A drone's slide-in battery pack needs a lid for its tray, which is 28 mm wide and 76.5 long with 0.95 mm walls; 200,000 a year. Measured from the tray's rim and front end, the aircraft's tail opening is 28.2 mm wide below z -0.3 and 30 mm wide above it, up to z 2.8, guide ribs pass overhead at z 1.1, the rear one sloping up from y 63 to z 2.8 at y 68.4 and staying there to the tail, and the pack's last 6 mm stand outside as a grip for finger and thumb. The pack must not go in upside down. Under the grip, at y 72.6, the tray has a sprung latch tongue whose top lies at z -8.2; a thumb lifts it 1.8 mm to release the pack and must not overbend it, and a power socket fills the middle of the front end.

The stepped opening invites a simple key. The lid is 29.6 mm wide, 0.8 beyond the tray on each side, so it passes the 30 mm upper part and jams against the 28.2 mm lower part if the pack is inverted. It is 0.9 thick and lies on up to 0.1 of weld, which leaves at least 0.1 under the guide ribs.

ABS, injection moulded, can be welded ultrasonically to a tray of the same plastic. A lip 0.7 deep drops inside the tray's walls to locate it, with a gap at the front for the socket. Flat on the tray's flat rim, the lid would have nothing to start the melt, and the weld would be uneven and weak. So a triangular ridge 0.3 high and 0.6 wide runs under the lid along the middle of the 0.95 rim, with the same gap for the socket as the lip. Its section is 0.1 mm², which spreads over the rim as a film up to 0.1 thick.

Four cross ribs give the finger a grip. The first stands 1.7 mm above the lid and closes most of the opening over the pack; the others are 0.8 high. A post hangs from the underside above the latch and ends 2.4 mm over the tongue, or up to 2.5 with the weld's film. The thumb's 1.8 mm is free, and further bending stops there.

The part in CadQuery (millimetres):

```python
"""Battery lid, in the aircraft's coordinates: the tray's front end is at y -8, its rim at z 11.2."""

import math
import cadquery as cq

THIN = 0.95
SHELL = 0.9
PIN_DRAFT = 0.6
SEAM = 14.0  # top of the aircraft's tail opening
GAP = 0.1
SILL = 1.5
CASE_HALF, CASE_FRONT, CASE_BACK, CASE_LOW, CASE_HIGH = 14, -8, 68.5, SILL + GAP, 11.2  # its last 6 mm stand out of the tail as a grip
CASE_KEY = 0.8  # the lid overhangs the tray by this, and passes only the top of the mouth: the pack won't enter upside down
GRIP_FROM, GRIP_PITCH, GRIP_RIBS, GRIP_ROUND = 61.3, 2, 4, 7
LATCH_THICK = 1.4
THUMB_Y = 64.6
THUMB_TRAVEL = 2.4
RIDGE_WIDTH, RIDGE_HIGH, RIDGE_TIP = 0.6, 0.3, 0.06  # it starts the weld on the tray's rim, and melts to a film up to 0.1 thick


def lean(height, angle):
    return abs(height) * math.tan(math.radians(angle))


def case_plan(z, inset=0.0, half=CASE_HALF):
    """The case's rounded outline at height z, moved inward by inset."""
    x, y0, y1 = half - inset, CASE_FRONT + inset, CASE_BACK - inset
    front, back = max(1.5 - inset, 0.4), max(GRIP_ROUND - inset, 0.4)
    return (
        cq.Workplane("XY", origin=(0, 0, z))
        .moveTo(-x + front, y0)
        .lineTo(x - front, y0)
        .tangentArcPoint((x, y0 + front), relative=False)
        .lineTo(x, y1 - back)
        .tangentArcPoint((x - back, y1), relative=False)
        .lineTo(-x + back, y1)
        .tangentArcPoint((-x, y1 - back), relative=False)
        .lineTo(-x, y0 + front)
        .tangentArcPoint((-x + front, y0), relative=False)
        .close()
    )


def prism(*levels):
    """The case's outline lofted through levels (z, inset)."""
    return cq.Workplane(obj=cq.Solid.makeLoft([case_plan(z, inset).val() for z, inset in levels], True))


def rib(length, y, root, tip):
    """A drafted rib that has these sizes at its tip."""
    spread = 2 * lean(tip - root, PIN_DRAFT)
    return (
        cq.Workplane("XY", origin=(0, y, root))
        .rect(length + spread, SHELL + spread)
        .workplane(offset=tip - root)
        .rect(length, SHELL)
        .loft(ruled=True)
    )


half, top = CASE_HALF + CASE_KEY, CASE_HIGH + SHELL
lid = case_plan(CASE_HIGH, half=half).extrude(SHELL).faces(">Z").chamfer(0.3)

notch = (
    cq.Workplane("XY")
    .box(18, -CASE_FRONT, SEAM, centered=(True, False, False))
    .translate((0, CASE_FRONT, 0))
)
lip = (
    prism((CASE_HIGH - 0.7, THIN + 0.2), (CASE_HIGH, THIN + GAP))
    .cut(case_plan(CASE_HIGH - 1, 2 * THIN + GAP).extrude(1))
    .cut(notch)
)
edge = CASE_HIGH - RIDGE_HIGH
ridge = (
    prism((edge, (THIN - RIDGE_TIP) / 2), (CASE_HIGH, (THIN - RIDGE_WIDTH) / 2))
    .cut(prism((edge, (THIN + RIDGE_TIP) / 2), (CASE_HIGH, (THIN + RIDGE_WIDTH) / 2)))
    .cut(notch)
)
lid = lid.union(lip).union(ridge)

grip = prism((top, 0.4), (SEAM, 0.5))
for k in range(GRIP_RIBS):  # the first shuts the mouth
    tip = SEAM - 0.2 if k == 0 else top + 0.8
    lid = lid.union(rib(2 * half, GRIP_FROM + k * GRIP_PITCH, top, tip).intersect(grip))

lid = lid.union(rib(4, THUMB_Y, CASE_HIGH, CASE_LOW + LATCH_THICK + THUMB_TRAVEL))  # the tongue's stop

result = lid
```
